- Joins the piston of an air cylinder to a lever. Datum: the rod's outer end.
- With the rod drawn in, a wiper touches it at 7.55. From there inward it slides 75 mm through a lip seal and a 20 mm bush, at up to 500 mm/s, in dust.
- Piston: a 20 H8 pilot from 100.2 to a shoulder at 101.8, a 12.6 mm O-ring seat to 104.3 (ring 10 × 1.5), then an M12 × 1.25 thread to 116.2.
- Outer end: holds a bought 1/2-20 UNF set screw, 44.45 long with an 8.6 × 6.35 dog point, replaceable, standing out 18.5.
- A spanner must hold the rod while a locknut is tightened.
- Loads: 4.2 kN pull and 4.1 kN push, as the load is stopped at either end.
- Yearly need: 1,500.

A sliding seal wants a hard, smooth shank, so the rod is C45 bright bar, turned at both ends, ground to 19.93 and hard chromed. A 1.7 mm long taper at the outer end spares the seal's lips at assembly.

The set screw goes into a tapped hole with a flat floor 25.95 deep. Its dog point is tightened against that floor, which fixes the 18.5 mm and locks the screw, yet lets it be changed.

The spanner flats are 17 across and 4 long. Their ramps end at 5.5, 2 mm ahead of the wiper. At the flats 2.15 mm of wall is left round the thread.

At the piston end the shoulder takes the push and the M12 tail the pull. The tail's neck, 10.2 in diameter, squeezes the O-ring by 20% and is the weakest section: 4,200 / 81.7 = 51 MPa, before tightening.

CAD program (build123d, mm):

```python
"""Rod."""

from build123d import *

INCH = 25.4
STROKE = 75
ROD_SIZE = 20
EDGE = 0.3  # broken edges and small lead-ins
BODY_L = 40.5 + STROKE
SEAT_DEPTH = 10.3
BUMPER_T = 2.5
HUB_CLEAR = 1.3  # with the rod out, room between the hub that holds the bush and the floor of the piston's recess
HUB_L = 6.6  # length of that hub, which dips into the piston
BOSS_L = 6.5
PILOT_DEPTH = 1.6  # the rod's full diameter centres the piston
ROD_D = ROD_SIZE - 0.07  # as ground; f7 with its 20 microns of chrome
ROD_OUT = 7  # outer end ahead of the cylinder's body, rod in
ROD_LEAD = (1.7, 1)  # lead-in for the rod seal, length and rise
FLATS_AF, FLATS_L = 17, 4  # they run out at 45 degrees, 2 ahead of the wiper
TAIL_D = 12
TAIL_NECK_D, TAIL_NECK_W, TAIL_CHAMFER = 10.2, 2.5, 0.8
STUD_D = INCH / 2
STUD_OUT = 18.5
STUD_L = 1.75 * INCH
ROD_TAP_DEPTH, ROD_DRILL, ROD_CSK = 22, 11.5, 13.5
PLUG_X = BODY_L - SEAT_DEPTH
RECESS_DEPTH = HUB_L - BUMPER_T + HUB_CLEAR
PISTON_X = SEAT_DEPTH + BUMPER_T + STROKE
PISTON_L = PLUG_X - BUMPER_T - PISTON_X
PILOT_FLOOR = RECESS_DEPTH + PILOT_DEPTH
ROD_SHOULDER = ROD_OUT + PISTON_X + PILOT_FLOOR
TAIL_L = PISTON_L + BOSS_L - PILOT_FLOOR - EDGE
ROD_L = ROD_SHOULDER + TAIL_L
ROD_DRILL_DEPTH = STUD_L - STUD_OUT


def turned(outline):
    """Half section of a round piece from (x, diameter) corners, to be revolved about X."""
    with BuildSketch() as half:
        Polygon(*[(x, d / 2) for x, d in outline], align=None)
    return half.sketch


def groove(start, width, d_from, d_to):
    """Half section of a plain groove between two diameters."""
    return turned([(start, d_from), (start + width, d_from), (start + width, d_to), (start, d_to)])


def rod_outline():
    return [
        (0, ROD_D - 2 * ROD_LEAD[1]), (ROD_LEAD[0], ROD_D), (ROD_SHOULDER - EDGE, ROD_D), (ROD_SHOULDER, ROD_D - 2 * EDGE),
        (ROD_SHOULDER, TAIL_D), (ROD_L - TAIL_CHAMFER, TAIL_D), (ROD_L, TAIL_D - 2 * TAIL_CHAMFER),
    ]


socket = [
    (0, 0), (0, ROD_CSK), ((ROD_CSK - STUD_D) / 2, STUD_D), (ROD_TAP_DEPTH, STUD_D),
    (ROD_TAP_DEPTH, ROD_DRILL), (ROD_DRILL_DEPTH, ROD_DRILL), (ROD_DRILL_DEPTH, 0),
]
with BuildPart() as rod:
    revolve(turned([(0, 0)] + rod_outline() + [(ROD_L, 0)]), Axis.X)
    revolve(groove(ROD_SHOULDER, TAIL_NECK_W, TAIL_NECK_D, ROD_SIZE), Axis.X, mode=Mode.SUBTRACT)
    revolve(turned(socket), Axis.X, mode=Mode.SUBTRACT)
    with BuildSketch(Plane.XZ):  # spanner flats
        Polygon((0, FLATS_AF / 2), (FLATS_L, FLATS_AF / 2), (FLATS_L + (ROD_SIZE - FLATS_AF) / 2, ROD_SIZE / 2), (0, ROD_SIZE / 2), align=None)
        mirror(about=Plane.XZ)
    extrude(amount=ROD_SIZE / 2, both=True, mode=Mode.SUBTRACT)

result = rod.part
```
